Stacked to 104 mm, these sheets form the stator core of a servo motor, and 4.16 million are needed a year. The core carries twelve coils of 54 turns of 0.95 mm wire, laid by a needle 3.1 mm wide, and an alternating flux of 1.41 mWb in each tooth at 100 Hz; an eight-pole rotor of 70.5 mm diameter turns inside it with at least 0.5 mm of clearance. The core sits in an aluminium housing bored 122 H7, must pass 45 N m to it without play when the housing is at 100 °C and the core at 110 °C, and locates an insulator at each end by two 2.85 mm pegs, opposite each other on a 112 mm circle in line with teeth.

At 100 Hz a solid core would overheat, so it is built from 0.5 mm M400-50A strip, coated on both faces and stamped in a progressive die.

A tooth 10 mm wide carries 1.41 mWb/(10 x 104 mm²) = 1.36 T. The yoke is 5.7 mm at its thinnest and sees 1/√3 of that flux, about 1.4 T, so neither is saturated. The 72 mm bore leaves a gap of 0.75 mm to the rotor. Slot mouths are 3.4 mm, just enough for the needle; wider ones would add cogging.

The outside is 122.18 mm, for a shrink fit. At the top of H7 it grips by 0.14 mm cold. The aluminium outgrows the steel by about 0.10 mm when hot, so 0.04 mm remains.

Four notches, 1.3 mm deep, take the welds that join the pack. They and the two 3 mm peg holes lie behind teeth, where the yoke is deepest.

The part in build123d (millimetres):

```python
"""Stator lamination."""

import math
from build123d import *

SHEET_T = 0.5
STATOR_D, STATOR_BORE = 122, 72
STATOR_GRIP = 0.18  # 0.14 at the top of H7, of which 0.04 is left with the housing at 100 C and the pack at 110 C
TEETH, TOOTH_W, TOOTH_ROOT = 12, 10, 53.5
HALF_PITCH = 180 / TEETH
SLOT_SHOULDER, SLOT_MOUTH, SLOT_R = 38, 3.4, 0.8
WELDS, WELD_NOTCH_D, WELD_NOTCH_DEPTH = 4, 4, 1.2
PEGS = 2
PEG_CIRCLE = 112
PEG_ANGLE = 135
PEG_HOLE = 3


def tan(degrees):
    return math.tan(math.radians(degrees))


def cos(degrees):
    return math.cos(math.radians(degrees))


def turned(point, degrees):
    """A point (x, y, ...) turned about the origin."""
    c, s = math.cos(math.radians(degrees)), math.sin(math.radians(degrees))
    return (point[0] * c - point[1] * s, point[0] * s + point[1] * c, *point[2:])


def around(circle, count, start=0):
    return [turned((circle / 2, 0), start + 360 * k / count) for k in range(count)]


def corner_arcs(corners):
    """For each corner (x, y) or (x, y, radius) of a closed outline: the corner, or the start, middle and end of its rounding."""
    for before, corner, after in zip(corners[-1:] + corners[:-1], corners, corners[1:] + corners[:1]):
        tip = Vector(corner[:2])
        if len(corner) == 2:
            yield [tip]
            continue
        a, b = (Vector(before[:2]) - tip).normalized(), (Vector(after[:2]) - tip).normalized()
        half, radius = math.acos(a.dot(b)) / 2, corner[2]
        yield [tip + a * radius / math.tan(half), tip + (a + b).normalized() * radius * (1 / math.sin(half) - 1), tip + b * radius / math.tan(half)]


def outline(corners, plane=Plane.XY):
    """A face through corners (x, y), or (x, y, radius) where a corner is rounded."""
    arcs = list(corner_arcs(corners))
    edges = [Edge.make_three_point_arc(*arc) for arc in arcs if len(arc) == 3]
    edges += [Edge.make_line(a[-1], b[0]) for a, b in zip(arcs, arcs[1:] + arcs[:1])]
    with BuildSketch(plane) as face:
        add(Face(Wire(edges)))
    return face.sketch


WELD_NOTCHES = around(STATOR_D + WELD_NOTCH_D - 2 * WELD_NOTCH_DEPTH, WELDS, HALF_PITCH)
PEG_SPOTS = around(PEG_CIRCLE, PEGS, PEG_ANGLE)


def slot_wall(inset):
    """A slot's wall along +X, from its mouth by the tooth's tip and flank round the bottom and back, inset so far."""
    shoulder, flank, root, radius = SLOT_SHOULDER + inset, TOOTH_W / 2 + inset, TOOTH_ROOT - inset, SLOT_R - inset
    side = [(shoulder, -SLOT_MOUTH / 2), (shoulder, flank / cos(HALF_PITCH) - shoulder * tan(HALF_PITCH), radius), turned((root, flank, radius), -HALF_PITCH)]
    return side + [(root / cos(HALF_PITCH), 0, radius)] + [(p[0], -p[1], *p[2:]) for p in side[::-1]]


def slot_outline():
    mouth = [(STATOR_BORE / 2 - 1, SLOT_MOUTH / 2), (SLOT_SHOULDER, SLOT_MOUTH / 2, 0.3)]
    return [(p[0], -p[1], *p[2:]) for p in mouth] + slot_wall(0)[1:-1] + mouth[::-1]


with BuildPart() as sheet:
    with BuildSketch():
        Circle((STATOR_D + STATOR_GRIP) / 2)
        Circle(STATOR_BORE / 2, mode=Mode.SUBTRACT)
        with PolarLocations(0, TEETH):
            add(outline(slot_outline()), mode=Mode.SUBTRACT)
        with Locations(*WELD_NOTCHES):
            Circle(WELD_NOTCH_D / 2, mode=Mode.SUBTRACT)
        with Locations(*PEG_SPOTS):
            Circle(PEG_HOLE / 2, mode=Mode.SUBTRACT)
    extrude(amount=SHEET_T)

result = sheet.part
```
